- Closes the open top of a robot's post, about 1.15 m above the floor, where hands rest on it.
- Post: aluminium square tube, 65 mm outside, 3 mm wall, corner radius 9 outside and 6 inside.
- The post's front wall has a 4.5 mm hole in its middle, 8 mm below the top, for an M4 x 12 button-head screw.
- Someone may lean on it sideways with 100 N. It must not come off or rattle.
- In plain sight beside a bare aluminium post: nothing sharp to the hand.
- Yearly number: 20.

Milled 6061-T6, left bare, matches the post and needs no tool. The cap stays solid. At about 0.4 kg that costs some weight high up, but saves hollowing it.

A dome 27 mm high covers the tube, with its top edge rounded to 15 mm. That round needs a slightly larger corner in plan, so the corners are 15.5 mm against the tube's 9. The tube's corners therefore show as small ledges, up to 2.7 mm wide, and must be deburred well.

The spigot below is 58.7 mm square and 16 deep, 0.3 mm smaller than the bore. A 100 N push at the top gives 100 × 27 / 16 = 170 N at its foot and 270 N at the tube's rim, which the tube's walls take over their width. The screw keeps the cap from lifting and draws the spigot against the front wall, so that it can't rattle. Its blind M4 thread is 10 mm deep, where the screw reaches 9.

The part in CadQuery (millimetres):

```python
"""Post cap."""

import cadquery as cq

POST_W = 65
POST_WALL = 3
CAP_H, CAP_SPIGOT, CAP_CORNER, CAP_FILLET = 27, 16, 15.5, 15
PITCH = {2: 0.4, 3: 0.5, 4: 0.7, 5: 0.8, 6: 1, 8: 1.25}


def tapped(body, place, d, depth):
    """Blind threads, their core drilled three pitches deeper."""
    body = body.copyWorkplane(place).hole(d, depth)
    return body.copyWorkplane(place).hole(d - PITCH[d], depth + 3 * PITCH[d])


SPIGOT_W, CAP_TAP_DEPTH = POST_W - 2 * POST_WALL - 0.3, 10
CAP_THREAD = cq.Workplane("ZX", origin=(0, SPIGOT_W / 2, -CAP_SPIGOT / 2))

spigot = (
    cq.Workplane("XY")
    .rect(SPIGOT_W, SPIGOT_W)
    .extrude(-CAP_SPIGOT)
    .edges("|Z")
    .fillet(CAP_CORNER - POST_WALL)
)

cap = (
    cq.Workplane("XY")
    .rect(POST_W, POST_W)
    .extrude(CAP_H)
    .edges("|Z")
    .fillet(CAP_CORNER)
    .faces(">Z")
    .edges()
    .fillet(CAP_FILLET)
    .union(spigot)
)
cap = tapped(cap, CAP_THREAD, 4, CAP_TAP_DEPTH)

result = cap
```
